Last gear of a robot vacuum's wheel drive: it turns the axle that carries the wheel.

Take the axle's centre line as datum, and measure along it from the axle's shoulder. From 0 to 4.5 mm the 5 mm steel axle has two flats, 3.5 mm across. A ball bearing closes that space at 4.5 mm. The driving pinion is acetal, with 13 teeth of module 0.6, 20° pressure angle and +0.3 profile shift. Its axis is 18.9 mm away, and its teeth cover the first 4 mm. The case wall lies 16.3 mm from the axle.

The wheel turns at 86 rpm. Torque is 0.15 N m in normal driving and 0.4 N m at the current limit. The case is greased and closed. We build 200,000 of these a year.

A centre distance of 18.9 mm at module 0.6 means 63 teeth in all, so this gear has 50. A shift of -0.3 balances the pinion's +0.3. The tip diameter is 30.8 mm, which clears the case by 0.9 mm.

At 0.4 N m the teeth carry 0.4 / 0.015 = 27 N. The negative shift thins the teeth at the root, so their form factor is about 0.3, not the 0.4 of an unshifted gear. Over a 4 mm face that is 27 / (4 × 0.6 × 0.3) = 38 MPa at the root. Moist PA6 yields at about 45 MPa, so it takes this as an occasional peak, though with little to spare, and it runs better against an acetal pinion than acetal on acetal would. Moulding gives teeth and bore in one step.

The bore copies the axle's flats without play, so the gear doesn't knock when the robot reverses. The 4 mm width uses the pinion's full face and leaves 0.5 mm to the bearing.

Both sides are recessed by 0.9 mm between hub and rim. The 2.2 mm web that remains is close to the 1.7 mm rim, so the gear shrinks evenly and stays round. The gate sits in a recess, where its stub touches nothing.

The part in FreeCAD (millimetres):

```python
"""Wheel gear."""

import math
import FreeCAD as App
import Part
from FreeCAD import Vector

MODULE = 0.6
SHIFT, BACKLASH = 0.3, 0.05
WHEEL_TRAIN = [(13, 50), (13, 50), (13, 50)]
PINION_FACE = 4
GEAR_RECESS = 0.9
AXLE_D = 5
GEAR_FLATS = 3.5


def polar(r, angle):
    return Vector(r * math.cos(math.radians(angle)), r * math.sin(math.radians(angle)), 0)


def teeth(count, module, shift, turn=0):
    """Involute teeth of 20 degrees; with turn 0 a tooth points along +x."""
    pressure, pitch = math.radians(20), module * count / 2
    base, tip, root = pitch * math.cos(pressure), pitch + module * (1 + shift), pitch - module * (1.25 - shift)

    def half(r):
        roll = math.acos(min(base / r, 1))
        return math.degrees((math.pi / 2 + 2 * shift * math.tan(pressure) - BACKLASH / module) / count + math.tan(pressure) - pressure - math.tan(roll) + roll)

    middle = (root + tip) / 2
    step = 360 / count
    edges = []
    for k in range(count):
        a = turn + k * step
        for points in (
            [(root, a - half(root)), (middle, a - half(middle)), (tip, a - half(tip))],
            [(tip, a - half(tip)), (tip, a), (tip, a + half(tip))],
            [(tip, a + half(tip)), (middle, a + half(middle)), (root, a + half(root))],
            [(root, a + half(root)), (root, a + step / 2), (root, a + step - half(root))],
        ):
            edges.append(Part.Arc(*(polar(r, angle) for r, angle in points)).toShape())
    return Part.Face(Part.Wire(edges))


def axle_flats(across, height):
    """The axle's section at a pair of flats."""
    axle = Part.makeCylinder(AXLE_D / 2, height)
    return axle.common(Part.makeBox(across, AXLE_D + 1, height, Vector(-across / 2, -(AXLE_D + 1) / 2, 0)))


def gear_wheel(count, module, face, hub):
    """A wheel with a gap toward -x, and a recess in each side that leaves an even web."""
    rim = module * (count / 2 - 1.25 - SHIFT) - 1.7
    wheel = teeth(count, module, -SHIFT, 180 / count).extrude(Vector(0, 0, face))
    for side, inward in ((0, 1), (face, -1)):
        start, way = Vector(0, 0, side), Vector(0, 0, inward)
        recess = Part.makeCone(rim, rim - 0.2, GEAR_RECESS, start, way)
        recess = recess.cut(Part.makeCone(hub, hub + 0.2, GEAR_RECESS, start, way))
        wheel = wheel.cut(recess)
    return wheel


train = WHEEL_TRAIN

gear = gear_wheel(train[-1][1], MODULE, PINION_FACE, AXLE_D)
gear = gear.cut(axle_flats(GEAR_FLATS, PINION_FACE))

result = gear
Part.show(result)
```
